The emergency key of a valve actuator must stay on the machine for years, through vibration and weather, and still pull out by hand. It is a hexagon key of 6 mm across flats, with arms of 128 and 35 mm. The holder goes on a flat, upright aluminium face with two M8 studs, 43 mm apart on a level line, each with nuts. A label begins 34.5 mm above the studs and must stay readable. The key weighs about 40 g, and 2,000 actuators a year carry one.

The holder needs a spring, must not rust and should be one piece. It is laser-cut from 0.8 mm 301 spring steel and bent.

The plate is 79 mm wide and hangs over both studs, with 9 mm holes. Its upper edge widens to 102 mm and is curled through 300° into a tube of 7.2 mm bore. The key measures 6.9 mm across its corners, so it slides in from the end. The tube's axis lies 26 mm above the studs, so its top stays clear of the label.

Sliding freely, the key would also shake out. A tongue, 12 mm long and 3 wide, is therefore cut free behind it and bent forward by 6°, so its tip stands 1.25 mm proud and presses on the key. The curl's 3.6 mm inner radius is over four times the thickness, which this hard sheet bends without cracking. There is also a 3 mm hole near one end of the curl.

CAD program (FreeCAD, mm):

```python
"""Key holder. The key slides freely in the curl; the tongue, drawn as bent, presses on its flat.

The origin is on the aluminium face, level with the tube's axis and 26 above the studs; Y points up and Z out of the face.
STUD_Z and KEY_Z are heights from a level on the actuator 17 above the studs."""

import FreeCAD as App
import Part
from FreeCAD import Vector
from math import cos, radians, sin

STUD_X = 21.5
STUD_Z = -17
KEY_Z = 9
HOLDER_W, HOLDER_H, CURL_L, CURL_R, CURL_ARC, WING_H, HOLDER_T = 79, 39, 102, 3.6, 300, 8, 0.8
CATCH_L, CATCH_W, CATCH_Y, CATCH_ANGLE, SLIT = 12, 3, -2.2, 6, 0.6  # spring tongue behind the key
DOWN = Vector(0, 0, -1)


def polar(r, angle):
    return r * cos(radians(angle)), r * sin(radians(angle))


def upright_edges(shape, y):
    return [e for e in shape.Edges
            if abs(e.CenterOfMass.y - y) < 0.01 and abs(e.Length - HOLDER_T) < 0.01]


STUDS = [(STUD_X, STUD_Z), (-STUD_X, STUD_Z)]
KEY_HOLE = Vector(7 - CURL_L / 2, 0, 2 * (CURL_R + HOLDER_T))


def holder_plate():
    plate = Part.makeBox(HOLDER_W, HOLDER_H, HOLDER_T, Vector(-HOLDER_W / 2, -HOLDER_H, 0))
    plate = plate.makeFillet(6, upright_edges(plate, -HOLDER_H))
    wings = Part.makeBox(CURL_L, WING_H, HOLDER_T, Vector(-CURL_L / 2, -WING_H, 0))
    plate = plate.fuse(wings).removeSplitter()
    plate = plate.makeFillet(2, upright_edges(plate, -WING_H))
    for x, z in STUDS:
        plate = plate.cut(Part.makeCylinder(4.5, HOLDER_T, Vector(x, z - KEY_Z, 0)))
    slot = Part.makeBox(CATCH_L + SLIT, CATCH_W + 2 * SLIT, HOLDER_T,
                        Vector(-CATCH_L / 2 - SLIT, CATCH_Y - CATCH_W / 2 - SLIT, 0))
    return plate.cut(slot)


run, rise = polar(CATCH_L, CATCH_ANGLE)

holder = holder_plate()
top_edge = max(holder.Faces, key=lambda f: f.CenterOfMass.y)
curl = top_edge.revolve(Vector(0, 0, HOLDER_T + CURL_R), Vector(1, 0, 0), CURL_ARC)
holder = holder.fuse(curl).removeSplitter()
holder = holder.cut(Part.makeCylinder(3 / 2, 2, KEY_HOLE, DOWN))

x, y = CATCH_L / 2, CATCH_Y + CATCH_W / 2
profile = Part.makePolygon([
    Vector(x, y, 0),
    Vector(x, y, HOLDER_T),
    Vector(x - run, y, rise + HOLDER_T),
    Vector(x - run, y, rise),
    Vector(x, y, 0),
])
tongue = Part.Face(profile).extrude(Vector(0, -CATCH_W, 0))
holder = holder.fuse(tongue).removeSplitter()

result = holder
Part.show(result)
```
